Each arm of a soft toy figure starts from a yellow pad on the side of the body. The arm doesn't move.

- Body: a foam barrel of about 17.8 mm radius at that height. It is moulded with a shallow dent that follows the back of the pad. The back's centre lies 17.4 mm from the barrel's axis, and the pad's own axis points 9 degrees upward.
- Arm: its first piece is a ball 12.8 mm in diameter, centred on the pad's axis, 10.4 mm from the pad's back.
- Load: an arm of less than 1 g, and handling by children.
- It should look like a lump of dough pressed flat, coloured right through.
- Both sides use the same piece: 100,000 a year.

The ball's surface comes to within 4.0 mm of the pad's back, so the pad can be a good deal thicker than that and hold the ball in a dish. I make it 6.8 mm thick. The dish is then about 10.4 mm wide, which centres the ball and gives the glue a hollow seat, where a flat face would touch it at one point.

The pad is 15.4 mm in diameter, so that a rim shows all round the ball. Its edge is rounded by 3.3 mm, nearly half the thickness, as a squashed lump would be. That also lets the mould part round the widest line, with hardly any straight wall to draw.

It is pressed from cured foam. The 4.0 mm left under the dish fills safely; our process needs about 3. One round shape serves left and right.

CAD program (CadQuery, mm):

```python
"""Shoulder disc. The origin lies halfway through its thickness, 3.4 mm from the back, and +Z points out to the ball."""

import cadquery as cq

SHOULDER_D = 15.4
SHOULDER_T = 6.8
BEAD_D, BEAD_STEP = (12.8, 11.8, 10.2), (7, 7.9, 6.9)


def puck(d, high, edge):
    return (
        cq.Workplane("XY")
        .workplane(offset=-high / 2)
        .circle(d / 2)
        .extrude(high)
        .edges("%CIRCLE")
        .fillet(edge)
    )


def shoulder_puck():
    return puck(SHOULDER_D, SHOULDER_T, SHOULDER_T / 2 - 0.1)


def make_shoulder_disc():
    blank = shoulder_puck()
    bead = cq.Workplane("XY").sphere(BEAD_D[0] / 2).translate((0, 0, BEAD_STEP[0]))
    return blank.cut(bead)


result = make_shoulder_disc()
```
